- A welding robot's hand: one body that holds the drives of the last two joints, at right angles. Datum: where their axes cross; Y along the fifth joint, X along the sixth.
- Fifth drive: seat at Y 31, output toward +Y. Sixth drive: seat at X 174, output toward +X.
- Each has a flange 84 mm across and 7 thick with six M3 screws on a 74 mm circle, a body 64 mm across behind it, and a motor with plugs reaching 92 mm back.
- The fifth motor's end is covered by a cap at Y −50: flange 99 mm across, four M3 screws on a 91 mm circle.
- The sixth motor's plugs must be reachable; rubber caps for 40 mm holes are available.
- Room: Y up to 48; 50 mm round the sixth axis; elsewhere 100 mm round the fifth.
- Peak torque 56 N m.
- 12 a year, among spatter.

Two cylinders that cross are natural for a casting and costly from solid, so this is A356, sand cast with one core. The core leaves through the three openings that the drives and the cap need anyway.

The drum is 100 mm across and 80 inside. Its 10 mm wall has just the width for the cap's M3 threads on their 91 mm circle. The rim runs on to Y 43, past the fifth drive's flange, and shields it; 5 mm remains to the limit.

The neck is 85 mm across, inside the 50 mm allowed round the sixth axis, and draws in to 80 at mid-length, with walls of at least 6.5 mm. At the motor's port, its weakest place, 56 N m gives about 56,000 / 15,000 = 4 MPa, so screws and sand set the thickness, not load.

Both drive seats are bored to 64.04 mm, so the reducers centre themselves. A 40 mm port at X 86 opens straight onto the sixth motor's plugs.

CAD program (OpenSCAD, mm):

```openscad
// Wrist housing. Y runs along J5, and X along J6.

$fn = 96;
eps = 0.01;

PITCH = 0.5;  // M3
WRIST_L = 194;
FLANGE = 84;
FLANGE_T = 7;
FLANGE_PCD = 74;
FLANGE_N = 6;
M = 3;
SCREW = 14;
BODY = 64;
OUT_Z = 20;
LEAD_IN = 0.8;
FIT = 0.04;
FORK_EAR = 51;
PLUG_PORT = 40;
WRIST_D = 100;
WRIST_ROOM = 80;
WRIST_CAP_Y = -50;
CAP_PCD = 91;
CAP_N = 4;
CAP_TAP = 8;
SEAT_DEPTH = 30;

J5_SEAT = FORK_EAR - OUT_Z;
J5_RIM = 43;
J6_SEAT = WRIST_L - OUT_Z;
J6_PORT = [86, -37.5, 0];

NECK_R = 42.5;
WAIST_R = 600;
WAIST = [50, J6_SEAT - 16];  // where the waist starts and ends along X


module on_j5(y) translate([0, y, 0]) rotate([-90, 0, 0]) children();
module on_cap() translate([0, WRIST_CAP_Y, 0]) rotate([90, 0, 0]) children();
module on_j6(x) translate([x, 0, 0]) rotate([0, 90, 0]) children();

// A bolt circle; its holes straddle the x axis.
module bolt_circle(pcd, n)
    for (k = [0 : n - 1])
        rotate(180 / n + 360 * k / n) translate([pcd / 2, 0, 0]) children();

// A thread down from z = 0, with the tap drill three pitches deeper.
module blind_tap(depth) {
    translate([0, 0, -depth]) cylinder(d = M, h = depth + eps);
    translate([0, 0, -depth - 3 * PITCH]) cylinder(d = M - PITCH, h = 3 * PITCH + eps);
}

module seat_bore(d, depth)
    rotate_extrude()
        polygon([
            [0, -depth], [d / 2, -depth], [d / 2, -LEAD_IN],
            [d / 2 + LEAD_IN, 0], [d / 2 + LEAD_IN, eps], [0, eps]
        ]);

module reducer_seat() {
    seat_bore(BODY + FIT, SEAT_DEPTH);
    bolt_circle(FLANGE_PCD, FLANGE_N) blind_tap(SCREW - FLANGE_T + 2 * PITCH);
}

module drum()
    on_j5(WRIST_CAP_Y) cylinder(d = WRIST_D, h = J5_RIM - WRIST_CAP_Y);

module neck() {
    steps = 16;
    half = (WAIST[1] - WAIST[0]) / 2;
    centre_r = NECK_R + sqrt(pow(WAIST_R, 2) - pow(half, 2));
    waist = [
        for (i = [0 : steps])
            let (t = half * (2 * i / steps - 1))
                [centre_r - sqrt(pow(WAIST_R, 2) - pow(t, 2)), WAIST[0] + half + t]
    ];
    on_j6(0) rotate_extrude()
        polygon(concat([[0, 0], [NECK_R, 0]], waist, [[NECK_R, J6_SEAT], [0, J6_SEAT]]));
}

module room() {
    end = J6_SEAT - 22;
    on_j6(0) rotate_extrude()
        polygon([[0, 0], [26, 0], [26, 50], [33.5, 72], [33.5, end], [0, end]]);
    on_j5(WRIST_CAP_Y - eps)
        cylinder(d = WRIST_ROOM, h = J5_SEAT - 15 - WRIST_CAP_Y + eps);
}


difference() {
    union() {
        drum();
        neck();
    }
    room();

    on_j5(J5_SEAT) {
        cylinder(d = FLANGE + 2, h = J5_RIM - J5_SEAT + eps);
        reducer_seat();
    }
    on_cap() bolt_circle(CAP_PCD, CAP_N) blind_tap(CAP_TAP);
    on_j6(J6_SEAT) reducer_seat();

    translate(J6_PORT) rotate([90, 0, 0])
        translate([0, 0, -20]) cylinder(d = PLUG_PORT, h = 30);
}
```
